We need the large gear that turns a robot's claw about its long axis, at 10 rpm, with 15 N m rated and 19 N m at peak.

It meshes with a spur pinion of module 1 with 22 teeth, 20° pressure angle, at 35 mm centres. It sits on a 35 mm hollow aluminium spindle with a 4 x 4 x 8 mm parallel key. A retaining ring holds its rear face; take that face as datum. A spacer 38.6 mm in outside diameter presses on its front, 11 mm from the datum.

The housing around it is bored 52 mm, but from 10 mm in front of the datum the bore narrows to 47 mm. The gear runs greased in a closed space. 100 a year.

Centres of 35 mm and a 22-tooth pinion fix 48 teeth, 50 mm across the tips. These would foul the 47 mm bore, so the toothed rim stops at 9.5 mm and a hub of 38.6 mm goes on to 11 mm to meet the spacer.

At peak the tooth force is 19 N m / 24 mm = 790 N. On 9.5 mm of face that bends the teeth to about 200 MPa. I therefore take 16MnCr5 and case-harden it, which also resists wear at this slow, greased speed.

The blank is turned, the teeth are hobbed while it sits on its bore, and the keyway is broached. The bore is ground to 35.04 mm after hardening, since heat treatment moves it. Between bore and tooth roots 5.2 mm remain, and 3.3 mm over the keyway. The hub's wall is only 1.8 mm, so the keyway cuts right through it; this does no harm, as the hub only bears on the spacer and the 8 mm key drives the toothed rim.

The part in FreeCAD (millimetres):

```python
"""Roll gear. ."""

from math import atan2, cos, degrees, pi, radians, sin, sqrt

import FreeCAD as App
import Part
from FreeCAD import Vector

ROLL_TEETH = 48
BACKLASH = 0.06
ROLL_GEAR_L, ROLL_HUB_D = 11, 38.6
GEAR_BORE = 35.04
GEAR_KEYWAY = (4, 19.4)
KEY_PLAY = 0.05  # DIN 6885 keyways in hubs, D10


def polar(r, angle):
    return Vector(r * cos(radians(angle)), r * sin(radians(angle)), 0)


def spline(points):
    curve = Part.BSplineCurve()
    curve.interpolate(points)
    return curve.toShape()


def gear_face(module, teeth):
    """Involute teeth of 20 degrees, one of them on the X axis."""
    r, base = module * teeth / 2, module * teeth / 2 * cos(radians(20))
    involute = lambda q: sqrt(max(q * q / base ** 2 - 1, 0)) - atan2(sqrt(max(q * q - base ** 2, 0)), base)
    half = lambda q: degrees((pi * module / 2 - BACKLASH) / (2 * r) + involute(r) - involute(q))
    root, tip = r - 1.25 * module, r + module
    radii = [root, *(max(root, base) + (tip - max(root, base)) * k / 3 for k in (1, 2)), tip]
    edges = []
    for a in (360 * k / teeth for k in range(teeth)):
        rising = [polar(q, a - half(q)) for q in radii]
        falling = [polar(q, a + half(q)) for q in radii[::-1]]
        edges += [
            spline(rising),
            Part.LineSegment(rising[-1], falling[0]).toShape(),
            spline(falling),
            Part.LineSegment(falling[-1], polar(root, a + 360 / teeth - half(root))).toShape(),
        ]
    return Part.Face(Part.Wire(edges))


def boss(d, z0, z1):
    return Part.makeCylinder(d / 2, z1 - z0, Vector(0, 0, z0))


def keyway(width, top, z0, z1):
    w = width + KEY_PLAY
    return Part.makeBox(top, w, z1 - z0, Vector(0, -w / 2, z0))


bore = GEAR_BORE

gear = gear_face(1, ROLL_TEETH).extrude(Vector(0, 0, 9.5))
gear = gear.fuse(boss(ROLL_HUB_D, 9.5, ROLL_GEAR_L))
gear = gear.cut(boss(bore, 0, ROLL_GEAR_L))
gear = gear.cut(keyway(*GEAR_KEYWAY, 0, ROLL_GEAR_L))

result = gear.removeSplitter()
Part.show(result)
```
